This part joins a drone's thin metal nose dome to its plastic body, keeps rain out and carries the nose equipment. Measure from the plane where dome and body meet.
- Dome, ahead: chromed brass, 116.4 mm bore, bonded on for good.
- Body, behind: 113.2 mm bore, 2.4 mm wall. Three M3 screws enter radially 14 mm aft, at 20° left, 20° right and 140° right of the belly.
- The joint to the body must come apart and be sealed.
- The equipment frame enters from behind. Its 96 mm disc must pass right through. Its ears rest on a face 17 mm aft, with four M3 screws at 49.5 mm left and right and 17 mm up and down.
- At launch the frame and its 1.5 kg load pull aft with 470 N, and the body pushes the nose forward.
- Sea air. Make 200 a year.

Everything here is round and shares one axis, so I turn it from 6061 tube, then drill and tap it in a jig. Sea air pits bare aluminium, worst beside the brass dome and in the O-ring's groove, so the ring is anodised 10 µm thick and sealed after tapping, before the dome is bonded on. Adhesive holds poorly on a sealed film, so the front spigot is lightly scuffed and degreased just before bonding.

The front spigot is 116.2 mm across, which leaves 0.1 mm for adhesive inside the dome. Behind it the diameter drops to 112.8 mm to enter the body. The step between them bears on the body's front edge, so launch thrust doesn't go through the radial screws.

A groove 110 mm across and 2.8 mm wide holds a 2 mm O-ring. The gap to the body's bore is 1.6 mm, a squeeze of 20 %.

The rear 10 mm is a thick flange with a 97 mm throat, which lets the 96 mm disc through. It has depth for M3 threads 7 mm long; each carries 470 / 4 = 118 N. Ahead of the flange the bore opens to 106 mm to save weight.

The model, in FreeCAD:

```python
"""Nose ring, anodised and sealed after tapping. z runs aft from the dome's tip, so the plane where dome and body meet is z = 62; x points up and y to the left."""

import math
import FreeCAD as App
import Part
from FreeCAD import Vector

GLUE = 0.1
PITCH = {2: 0.4, 2.5: 0.45, 3: 0.5, 4: 0.7, 10: 1}
NOSE_R = 59
RIM_X = 62
DOME_T = 0.8
RING_X, RING_FLANGE_X, RING_END, RING_SEAT, RING_BORE, RING_THROAT, RING_THREAD = 57, 69, 79, 112.8, 106, 97, 7
RING_GROOVE_X, RING_GROOVE_W, RING_GROOVE_D, RING_SCREW_X = 66, 2.8, 110, 76
RING_SCREWS = (-20, 20, 140)  # from the belly toward the right; their heads are bedded in sealant
CARRIER_HOLES = [(y, z) for y in (-49.5, 49.5) for z in (-17, 17)]


def sin(degrees):
    return math.sin(math.radians(degrees))


def cos(degrees):
    return math.cos(math.radians(degrees))


def turned(profile):
    """A solid of revolution about z from (radius, z) corners."""
    points = [Vector(x, 0, z) for x, z in profile]
    face = Part.Face(Part.makePolygon(points + points[:1]))
    return face.revolve(Vector(0, 0, 0), Vector(0, 0, 1), 360)


def tapped(d, depth):
    """The room of a blind tapped hole that goes down from z = 0."""
    core = (d - PITCH[d]) / 2
    return turned([(0, 0), (d / 2, 0), (d / 2, -depth), (core, -depth), (core, -depth - 3 * PITCH[d]), (0, -depth - 3 * PITCH[d])])


RING_NOSE = [(NOSE_R - DOME_T - GLUE - 0.4, RING_X), (NOSE_R - DOME_T - GLUE, RING_X + 1), (NOSE_R - DOME_T - GLUE, RIM_X)]

r, groove = RING_SEAT / 2, RING_GROOVE_D / 2
ring = turned([(RING_BORE / 2, RING_X), *RING_NOSE, (r, RIM_X), (r, RING_GROOVE_X), (groove, RING_GROOVE_X), (groove, RING_GROOVE_X + RING_GROOVE_W), (r, RING_GROOVE_X + RING_GROOVE_W),
               (r, RING_END - 0.8), (r - 0.8, RING_END), (RING_THROAT / 2, RING_END), (RING_THROAT / 2, RING_FLANGE_X), (RING_BORE / 2, RING_FLANGE_X)])
for y, z in CARRIER_HOLES:
    ring = ring.cut(tapped(3, RING_THREAD).translated(Vector(z, -y, RING_END)))
for a in RING_SCREWS:
    outward = Vector(-cos(a), -sin(a), 0)
    start = outward * (r - 12) + Vector(0, 0, RING_SCREW_X)
    ring = ring.cut(Part.makeCylinder(1.5, 12 + 1, start, outward))  # M3

result = ring
Part.show(result)
```
